Each slot of a twelve-slot servo motor stator holds the sides of two coils of different phases. This piece closes the slot toward the rotor and keeps the two apart. Measured from the axis along the 10 mm wide teeth, which stand 30 degrees apart, the backs of the tooth shoes lie at 34 mm and the slot's floor at 52; the mouth is 3 mm wide. A 0.25 mm film lines the slot, laps 3 mm over each shoe and stands 2.5 mm out of both ends of the 55 mm core.

The wound coils begin 0.8 mm outward of the film's laps, and leave 2.0 mm between them at the mouth and 2.6 at the floor. The piece is pushed in from one end after winding and then varnished. A circuit board lies 13 mm beyond the core. The drive is a 200 V one, the winding runs hot, and 240,000 are needed a year.

A flat strip would close the mouth but leave the phases facing each other, so the section is a roof with a web. At 240,000 a year it is moulded, in flame-rated PBT with 30% glass.

The roof is 0.8 mm thick and bent to lie on both laps of the film. At 7.4 mm wide it covers the 3 mm mouth well to both sides. The web stands between the coils and stops 0.2 to 0.3 mm short of the lined floor. It is 1.3 mm at its root, which leaves 0.35 mm to each coil, and thins to 0.8 at its tip, which also lets it leave the mould.

The length is 64 mm at the roof: 4.5 past the iron at each end and 2 past the film, so a spark has to go round. Both ends slant by 4 degrees, so the roof enters first and the web is led in gradually between the wires.

The model, in build123d:

```python
"""Slot wedge. It lies along Y, its web toward +Z; the slanted ends lead it in."""

import math
from build123d import *

SLOTS = 12
TOOTH_W = 10
SHOE_BACK = 34
TOOTH_ROOT = 52
LINER_T = 0.25
WEDGE_T, WEDGE_WEB, WEDGE_L, WEDGE_PLAY = 0.8, (1.3, 0.8), 64, 0.3  # roof, and web at root and tip; 4 of creepage between roof and liner


def polar(r, angle):
    return r * math.cos(math.radians(angle)), r * math.sin(math.radians(angle))


def turned(points, angle):
    """Points (x, y[, radius]) turned about the origin."""
    c, s = polar(1, angle)
    return [(p[0] * c - p[1] * s, p[0] * s + p[1] * c, *p[2:]) for p in points]


def slope(length, angle):
    return length * math.tan(math.radians(angle))


def outline(points, plane=Plane.XY):
    """A face from corners (x, y) or (x, y, radius)."""
    with BuildSketch(plane) as sketch:
        with BuildLine():
            FilletPolyline(*[p[:2] for p in points], radius=[p[2] if len(p) > 2 else 0 for p in points], close=True)
        make_face()
    face = sketch.sketch.face()
    return face if face.normal_at().dot(plane.z_dir) > 0 else -face


HALF_SLOT = 180 / SLOTS


def wedge_section():
    """Across the slot and outward from the axis: a roof that lies on both lips of the liner, and a web between the two coils."""
    lip, roof, wing = SHOE_BACK + LINER_T, SHOE_BACK + LINER_T + WEDGE_T, TOOTH_W / 2 + LINER_T + WEDGE_PLAY
    (c, s), (root, tip) = polar(1, HALF_SLOT), [w / 2 for w in WEDGE_WEB]
    under, over = [(-v, u) for u, v in turned([(lip, wing), (roof, wing)], -HALF_SLOT)]
    side = [under, over, (root, (roof - root * s) / c, 0.2), (tip, (TOOTH_ROOT - LINER_T) / c - WEDGE_PLAY)]
    return [(0, lip / c, 2), *side, *[(-p[0], *p[1:]) for p in side[::-1]]]


corners = wedge_section()
with BuildPart() as wedge:
    extrude(outline(corners, Plane.XZ), WEDGE_L / 2, both=True)
    low, high = corners[1][1], corners[4][1] + 1
    end = WEDGE_L / 2 - slope(high - low, 4)
    extrude(outline([(-WEDGE_L / 2, low), (WEDGE_L / 2, low), (end, high), (-end, high)], Plane.YZ), TOOTH_W, both=True, mode=Mode.INTERSECT)

result = wedge.part
```
